Design one long side of a positioning machine's hexagonal base, which also houses its wiring. Datum: the beam's centre, x along it, y inward, z up.

- Ends: corner tubes, 80 mm square, meet it at 120°. The outer edge is 688 long.
- Top: a 60 mm wide pad with 5 mm corner radii is let into the wall from x = ±288 outward.
- Outer face: a connector with 36 mm thread and 46 flange at x −62, z −9. Three with 25 mm thread and 33 flange at (−21, 13), (21, 13) and (62, −9). Each thread has a flat 1.3 deep, uppermost. They are wired first and enter from inside. M5 earth screw at (17, −18).
- Inner face: M16 × 1.5 sockets at x ±205, z ±16; 25 mm grommets at x ±250, z 0.

Each end ties up to 1,630 N of sideways leg thrust. Indoors. 24 a year.

The beam must match 80 mm tubes and hide cables, so it is 80 × 80 mm square tube in S235, sawn with a 30° mitre at each end and welded.

The thrust is light: at the weakest section, through the holes for connector and hand, 1,630 N on about 880 mm² is 1.9 MPa. The 4 mm wall serves the welds and the threads instead. An M16 × 1.5 socket gets more than two and a half turns.

Connectors that are already wired must come from inside. Two 50 mm hand holes in the underside, 38 mm either side of the middle, pass the largest flange of 46. A recess 58 wide and 2 deep round each thins the wall to 2 mm for a rubber plug, which then lies flush with the beam.

The connector holes are D-shaped, with 0.1 mm of play, so a connector cannot turn while its nut is tightened. The top wall is cut away at both ends for the pads, with 0.1 mm clearance.

The part in FreeCAD (millimetres):

```python
"""Rear beam."""

import FreeCAD as App
import Part
from FreeCAD import Vector
from math import radians, sqrt, tan

LONG_SIDE = 688
TUBE, TUBE_R = 80, 7
TUBE_WALL = 4
INSET_GAP = 0.1
MITRE = 30
FOOT_X = 312
BRACKET_FRONT = -17
POWER_CABLE = 6.5
FEEDBACK_CABLE = 5.5
GROMMET_X = 250
GROMMET_HOLE = 25
OUTLET_X, OUTLET_Z = 205, {POWER_CABLE: -16, FEEDBACK_CABLE: 16}  # each motor's two cables plug into the inner wall of its own beam
OUTLET_THREAD = 16
POWER_SHELL, SIGNAL_SHELL = (36, 46), (25, 33)  # thread and flange of the base's connectors
CONNECTOR_FLAT, CONNECTOR_PLAY, CONNECTOR_FILLET = 1.3, 0.1, 2.5  # a flat so deep on its thread sits in a D-shaped hole, with the key uppermost
CONNECTOR_HOLES = [(x, -TUBE / 2, z) for x, z in ((-62, -9), (-21, 13), (21, 13), (62, -9))]  # on both rear beams
CONNECTOR_SHELLS = [POWER_SHELL] + 3 * [SIGNAL_SHELL]
EARTH_HOLE = [(17, -TUBE / 2, -18)]
HAND_X, HAND_HOLE, HAND_RECESS_D, BLANK_LIP = 38, 50, 58, 2  # two hand holes under each cluster of connectors
HAND_HOLES = [(x, 0, -TUBE / 2) for x in (-HAND_X, HAND_X)]
GROMMET_HOLES = [(x, TUBE / 2, 0) for x in (-GROMMET_X, GROMMET_X)]
OUTLET_HOLES = [(x, TUBE / 2, z) for x in (-OUTLET_X, OUTLET_X) for z in OUTLET_Z.values()]
SEAT_X, SEAT_W, SEAT_R = FOOT_X + BRACKET_FRONT - 7, 60, 5  # one seat pad runs from here, across both mitres, to the next beam
X, Y, Z = Vector(1, 0, 0), Vector(0, 1, 0), Vector(0, 0, 1)


def rounded_box(length, width, height, r, axis):
    """A box centred on the origin, its edges along the axis rounded."""
    box = Part.makeBox(length, width, height, Vector(-length / 2, -width / 2, -height / 2))
    edges = [e for e in box.Edges if abs(e.tangentAt(e.FirstParameter).dot(axis)) > 0.99]
    return box.makeFillet(r, edges)


def bore(points, normal, d, depth):
    """Flat-bottomed holes in a face, the normal pointing out of it."""
    return [Part.makeCylinder(d / 2, depth, Vector(*p), normal * -1) for p in points]


def mitred_tube(outer_length):
    """Square tube along x, its long side toward -y."""
    blank = outer_length + 2 * TUBE
    inner = TUBE - 2 * TUBE_WALL
    tube = rounded_box(blank, TUBE, TUBE, TUBE_R, X).cut(rounded_box(blank, inner, inner, TUBE_R - TUBE_WALL, X))
    slope = tan(radians(MITRE))
    middle = (outer_length - TUBE * slope) / 2
    long, short = middle + TUBE * slope, middle - TUBE * slope
    outline = Part.makePolygon([
        Vector(-long, -TUBE, -TUBE),
        Vector(long, -TUBE, -TUBE),
        Vector(short, TUBE, -TUBE),
        Vector(-short, TUBE, -TUBE),
        Vector(-long, -TUBE, -TUBE),
    ])
    return tube.common(Part.Face(outline).extrude(Z * (2 * TUBE)))


def seat_window(side):
    """Where the seat pad reaches into a beam's top wall; it runs out at the mitre."""
    window = rounded_box(SEAT_W, SEAT_W + 2 * INSET_GAP, TUBE_WALL, SEAT_R, Z)
    return window.translated(Vector(side * (SEAT_X - INSET_GAP + SEAT_W / 2), 0, (TUBE - TUBE_WALL) / 2))


def make_front_beam():
    beam = mitred_tube(LONG_SIDE)
    return beam.cut([seat_window(side) for side in (1, -1)] + bore(OUTLET_HOLES, Y, OUTLET_THREAD, TUBE_WALL))


def connector_hole(point, shell):
    d, _ = shell
    r = d / 2 + CONNECTOR_PLAY
    flat = d / 2 - CONNECTOR_FLAT + CONNECTOR_PLAY
    # centre of the fillet between the flat and the round
    cz = flat - CONNECTOR_FILLET
    cx = sqrt((r - CONNECTOR_FILLET) ** 2 - cz ** 2)
    centre = Vector(cx, 0, cz)
    outward = centre * (1 / centre.Length)
    halfway = (outward + Z).normalize()
    a = Vector(cx, 0, flat)
    b = centre + halfway * CONNECTOR_FILLET
    c = outward * r

    def opposite(v):
        return Vector(-v.x, v.y, v.z)

    hole = Part.Wire([
        Part.LineSegment(opposite(a), a).toShape(),
        Part.Arc(a, b, c).toShape(),
        Part.Arc(c, Vector(0, 0, -r), opposite(c)).toShape(),
        Part.Arc(opposite(c), opposite(b), opposite(a)).toShape(),
    ])
    return Part.Face(hole).extrude(Y * TUBE_WALL).translated(Vector(*point))


beam = make_front_beam()
beam = beam.cut(bore(GROMMET_HOLES, Y, GROMMET_HOLE, TUBE_WALL))
beam = beam.cut([connector_hole(point, shell) for point, shell in zip(CONNECTOR_HOLES, CONNECTOR_SHELLS)])
beam = beam.cut(bore(EARTH_HOLE, Y * -1, 5, TUBE_WALL))
beam = beam.cut(bore(HAND_HOLES, Z * -1, HAND_HOLE, TUBE_WALL))
beam = beam.cut(bore(HAND_HOLES, Z * -1, HAND_RECESS_D, BLANK_LIP))

result = beam.removeSplitter()
Part.show(result)
```
